- Axle for a toothed belt's idler in a small door drive; it must also let the fitter tighten the belt.
- The idler has ball bearings with a 10 mm bore. Measured from the post's face, it fills the space from 0.1 to 13.9 mm.
- The post is a 5 mm aluminium wall with one M4 thread, level with the idler's nominal axis.
- The belt is endless and the drive shaft is fixed. The idler's axis must move at least 1.2 mm either way along the belt.
- The belt pulls the idler with up to 100 N.
- Only the outer side can be reached, with ordinary hand tools. Covers leave 27 mm from the post's face, screw head included.
- 12,000 a year, indoors.

A slotted post and a sliding axle would also tighten the belt, but the post offers just one thread. So the axle itself is the adjuster: its 4.2 mm screw hole lies 1.6 mm off centre. Turning the axle about the screw moves the idler up to 1.6 mm either way, and the screw then clamps it.

The belt tries to turn it back with only 100 × 1.6 = 160 N mm, which the clamped end face holds by friction.

It starts as hexagon bar. The bearing seat is turned to 9.95 mm for the 10 mm bore and is 14.2 mm long, so the idler keeps 0.4 mm of end play. The hexagon that remains, 13 mm across flats and 6.5 high, takes a spanner and also keeps the idler on. The hole leaves 1.3 mm of wall at its thinnest, so I use steel, zinc-plated. The hole is drilled in a jig after turning.

The model, in build123d:

```python
"""Belt eccentric. An idler's axle: a spanner turns it about its screw until the belt is tight, and the screw then clamps it to the post."""

from build123d import *

ECCENTRIC_D, ECCENTRIC_L, ECCENTRIC_HEX, ECCENTRIC_THROW, ECCENTRIC_HOLE = 9.95, 14.2, (13, 6.5), 1.6, 4.2  # tightens a belt


def drill(d, places):
    """Through holes in the part that is being built."""
    with Locations(*places):
        Hole(d / 2)


STANDING = (Align.CENTER, Align.CENTER, Align.MIN)
EDGE = 0.5

flats, high = ECCENTRIC_HEX
with BuildPart() as axle:
    Cylinder(ECCENTRIC_D / 2, ECCENTRIC_L, align=STANDING)
    chamfer(axle.edges().sort_by(Axis.Z)[0], EDGE)
    with BuildSketch(Plane.XY.offset(ECCENTRIC_L)):
        RegularPolygon(flats / 2, 6, major_radius=False)
    extrude(amount=high)
    drill(ECCENTRIC_HOLE, [(ECCENTRIC_THROW, 0)])

result = axle.part
```
